Two bars carry the tank of a crop-spraying drone, one along each side. Each is welded between the two legs of a bent landing loop. The job is to design that bar; 400 are needed a year.

Measured along the bar from its middle:

- The legs are 16 mm tubes of weldable aluminium 6061. Their axes cross the bar's at ±200.4 mm, and they lean toward each other at the top, 19.5° from square to the bar. The plane of each loop leans too, 26° from upright, with its top inward.
- Two clamps, bored 16 mm, grip it at -76 and +57 mm.
- Each clamp brings 58 N in hover and 156 N at full thrust.
- The assembly is heat-treated and coated after welding, then lives outdoors in spray.

The clamps fix the outside at 16 mm; the wall and the ends are left to choose. As a beam on two supports, the bar sees at most 7.9 N m in hover. A 2 mm wall gives a section modulus of 275 mm³, so the stress is 29 MPa, or 78 MPa at full thrust. That is modest for aged 6061-T6, the same alloy as the legs, which suits the weld and the ageing.

The bar is sawn from tube at 19.5°, 4 mm short of each leg's axis, then coped with a 16 mm cutter to sit round the leg. Stopping short takes off the thin tips that a full cope would leave, which would burn away under the torch.

Both ends are closed by the weld. A single 3 mm hole at mid-length, on the underside, lets hot gas out during welding and water out later. It is drilled in the plane of the legs, so it sits 26° from the bore's lowest line and leaves a film of water 0.1 mm deep.

The hole also lies on the stretched side of the bar, near the greatest moment. At its edge the stress is about three times that around it: 76 MPa in hover and 205 MPa at full thrust. That is still below the 240 MPa at which 6061-T6 may yield, but it is the bar's most stressed place between the welds.

CAD program (CadQuery, mm):

```python
"""Crossbar. Sawn to the legs' rake and coped to fit them.

The origin is the bar's middle; x runs along it, and y up in the plane of the legs, which leans 26 degrees from upright.
"""

import math
import cadquery as cq

LEG_D, LEG_WALL = 16, 2  # the tube of the legs and of the bar
SKID_Y = 269
LEG_SPLAY = 26
LEG_RAKE = 19.5
BAR_Z = 182
BAR_H = (BAR_Z - LEG_D / 2) / math.cos(math.radians(LEG_SPLAY))
BAR_Y = SKID_Y - BAR_H * math.tan(math.radians(LEG_RAKE))  # where the bar's axis meets a leg's
BAR_SHORT, DRAIN_D = 4, 3


def both_sides(half):
    """A list of (x, ...) and its mirror image, in one run."""
    return [*half, *[(-x, *rest) for x, *rest in reversed(half) if x]]


slope = math.tan(math.radians(LEG_RAKE))
sawn = (
    cq.Workplane("XY")
    .polyline(both_sides([(BAR_Y - BAR_SHORT + 10 * slope, -10), (BAR_Y - BAR_SHORT - 10 * slope, 10)]))
    .close()
    .extrude(10, both=True)
)
leg = (
    cq.Workplane("XZ")
    .cylinder(60, LEG_D / 2)
    .rotate((0, 0, 0), (0, 0, 1), LEG_RAKE)
    .translate((BAR_Y, 0, 0))
)
drain = cq.Workplane("XZ").circle(DRAIN_D / 2).extrude(LEG_D)

bar = (
    cq.Workplane("YZ")
    .circle(LEG_D / 2)
    .circle(LEG_D / 2 - LEG_WALL)
    .extrude(BAR_Y + 5, both=True)
    .intersect(sawn)
    .cut(leg)
    .cut(leg.mirror("YZ"))
    .cut(drain)
)

result = bar
```
